A small outdoor wind chime, 50,000 a year, needs the piece that everything hangs from. Datum: centre of the underside, x lengthways, y across; sizes in mm.

- Two pendulum cords, 1.6 thick, pass through at (-26, 1) and (20, -16). Each has a 4.5 knot above the piece and a 3.5 knot below.
- Four staples hold the hanging cords on the upper face at (±31, ±16).
- Eleven staples hold tube cords on the underside, all within 53 of the centre in x and 23 in y. The outermost is at (53, -23).
- All staples have a 4.5 crown and 12 legs, and enter up to 10.4. They must not show on the other side.
- A 20 N tug may come on either pendulum cord.
- Room: 165 × 100. Mass: 75 g at most.
- Sun and some rain; a warm, natural look; low cost.

The board has to take staples, look natural and stay under 75 g. Varnished pine does all three: at 146 × 60 × 15 mm it weighs about 60 g.

The outline follows the staples. With 25 mm corners, every staple's centre stays at least 6 mm inside the edge, and the board is well within the room allowed. Staples enter up to 10.4 mm, so 15 mm of thickness leaves 4.6 mm of wood over their tips.

Each pendulum cord gets a plain 2.2 mm through hole, 0.6 mm over the cord for easy threading. It is still small enough for the 4.5 mm knot to bear on 12 mm² of wood. A 20 N tug gives 1.7 MPa there, which pine carries.

The board is planed, drilled and routed to outline. One 5 mm radius runs round both faces, so a single stock cutter rounds the edge from each side and leaves flat faces to hold by.

The part in FreeCAD (millimetres):

```python
"""Top."""

import FreeCAD as App
import Part
from FreeCAD import Vector

TOP_L, TOP_T, TOP_CORNER_R, TOP_EDGE_R = 146, 15, 25, 5
TOP_W = 60
PENDULUMS = [(-26, 1), (20, -16)]  # holes through the top, one further back so that the pendulums hang past each other
CORD_HOLE_D = 2.2  # for the 1.6 pendulum cords


def is_upright(edge):
    return abs(edge.Vertexes[0].Z - edge.Vertexes[-1].Z) > 0.001


top = Part.makeBox(TOP_L, TOP_W, TOP_T, Vector(-TOP_L / 2, -TOP_W / 2, 0))
top = top.makeFillet(TOP_CORNER_R, [e for e in top.Edges if is_upright(e)])
top = top.makeFillet(TOP_EDGE_R, [e for e in top.Edges if not is_upright(e)])

for x, y in PENDULUMS:
    top = top.cut(Part.makeCylinder(CORD_HOLE_D / 2, TOP_T + 2, Vector(x, y, -1)))

result = top
Part.show(result)
```
